Dishes and microplates stand loose on a tray that tips 20° in every direction, up to 30 times a minute. A loose mat must keep them from sliding.

- Tray: 269 × 345 mm between its rims. The bends at their feet have a 2.5 mm radius, so the flat part is 264 × 340 mm. The rims are 13 mm high outside, on 2.5 mm sheet. The four corners are open, to let liquid run off.
- Load: up to 2 kg, in vessels from 90 to 150 mm across.
- Vessels may be wet underneath.
- Users lift the mat out by hand, wash it and lay it back.
- Water, buffer and 70% ethanol, 4 to 50 °C.
- 2,000 a year.

At 20° a vessel needs a friction of tan 20° = 0.36, a little more with the motion. Rubber should give that; I will test it wet. EPDM stands water and ethanol, and the mat is compression moulded in one piece.

It measures 264 × 340 mm, the whole flat part, so it doesn't climb the bends and can shift only 2.5 mm before it meets a rim. It is 3 mm thick: a 2 mm sheet with ribs 1 mm high along its length, every 3.2 mm. Liquid under a wet dish drains into the grooves while the ribs still touch. The ribs have sloping flanks, so they leave the mould and rinse clean.

The corners are clipped by 18 mm. That keeps the tray's open corners free and leaves room for a fingertip to peel the mat up. It weighs about 0.26 kg, enough to lie flat.

The part in FreeCAD (millimetres):

```python
"""Mat."""

import math

import FreeCAD as App
import Part
from FreeCAD import Vector

MAT_W, MAT_L, MAT_T, MAT_CLIP, RIB_PITCH, RIB_H = 264, 340, 3, 18, 3.2, 1
RIB_W = 2.4
RIB_TOP = RIB_W - 2 * RIB_H / math.tan(math.radians(55))

# Ribbed cross-section, extruded along the length
x, y, z = MAT_W / 2, MAT_L / 2, MAT_T - RIB_H
ribs = int(MAT_W / RIB_PITCH)
points = [Vector(-x, -y, 0), Vector(-x, -y, z)]
for i in range(ribs):
    cx = (i - (ribs - 1) / 2) * RIB_PITCH
    points += [
        Vector(cx - RIB_W / 2, -y, z),
        Vector(cx - RIB_TOP / 2, -y, MAT_T),
        Vector(cx + RIB_TOP / 2, -y, MAT_T),
        Vector(cx + RIB_W / 2, -y, z),
    ]
points += [Vector(x, -y, z), Vector(x, -y, 0)]
mat = Part.Face(Part.makePolygon(points + points[:1])).extrude(Vector(0, MAT_L, 0))

# Plan with clipped corners, taller than the mat on both sides
c = MAT_CLIP
corners = [
    Vector(-x + c, -y, -1),
    Vector(x - c, -y, -1),
    Vector(x, -y + c, -1),
    Vector(x, y - c, -1),
    Vector(x - c, y, -1),
    Vector(-x + c, y, -1),
    Vector(-x, y - c, -1),
    Vector(-x, -y + c, -1),
]
plan = Part.Face(Part.makePolygon(corners + corners[:1]))
mat = mat.common(plan.extrude(Vector(0, 0, MAT_T + 2)))

result = mat
Part.show(result)
```
